Two 6203 bearings (17 x 40 x 12) carry each wheel axle of a robot base. An outer spacer, 35 bore, holds their outer rings 10 ±0.02 apart. I need the matching piece between the inner rings, which are 24.4 across at their faces.

A nut on the axle clamps both inner rings through your part, and that clamping force mustn't reach the balls. The axle's journal is 17.005. It is pressed in last, after both bearings and both spacers are already in the housing, when nobody can reach your part to line it up. The axle leads with a 0.8 chamfer. Everything on the axle turns at 75 rpm and the outer spacer stands still. The space is sealed. 400 a year.

The length decides whether the balls are loaded, so I make it 10 ±0.02 like the outer spacer. The two then differ by 0.04 at most.

The body is 22 across, inside the inner rings' 24.4, and the 17.1 bore slips over the journal. Left loose, such a ring would drop out of line before the axle arrives. A collar of 34.4 x 2 stops that: in the 35 bore it can sink by only 0.3, which the axle's 0.8 chamfer picks up. Once the axle is in, the collar runs clear of the standing spacer. It sits at mid-length, 4 mm from each bearing, so it can't touch their seals.

It is turned from free-cutting steel bar, with the far side of the collar plunged by the parting blade. All end edges have 0.3 chamfers.

The part in build123d (millimetres):

```python
"""Bearing spacer."""

from build123d import *

BEARING_BORE = 17
BEARING_W = 12
INNER_BEARING, OUTER_BEARING = 23, 45  # where each begins
SHOULDER_D, SPACER_D = 35, 22
SPACER_BORE = BEARING_BORE + 0.1
SPACER_L = OUTER_BEARING - INNER_BEARING - BEARING_W
COLLAR_D, COLLAR_W = SHOULDER_D - 0.6, 2  # centres the inner spacer in the outer one until the axle is in


def turned(*corners):
    """A section through the z axis, from (radius, z) corners."""
    with BuildSketch(Plane.XZ) as section:
        Polygon(*corners, align=None)
    return section.sketch


def spacer_section(d, bore):
    """Outside and inside, from the end at z = SPACER_L to the end at z = 0."""
    return [[(r + way * 0.3, SPACER_L), (r, SPACER_L - 0.3), (r, 0.3), (r + way * 0.3, 0)] for r, way in ((d / 2, -1), (bore / 2, 1))]


def collared_section():
    """The inner spacer, with its collar at mid-length, clear of both bearings' seals."""
    outside, inside = spacer_section(SPACER_D, SPACER_BORE)
    upper, lower = (SPACER_L + COLLAR_W) / 2, (SPACER_L - COLLAR_W) / 2
    return outside[:2] + [(SPACER_D / 2, upper), (COLLAR_D / 2, upper), (COLLAR_D / 2, lower), (SPACER_D / 2, lower)] + outside[2:], inside


outside, inside = collared_section()
with BuildPart() as spacer:
    revolve(turned(*outside, *reversed(inside)), Axis.Z)

result = spacer.part
```
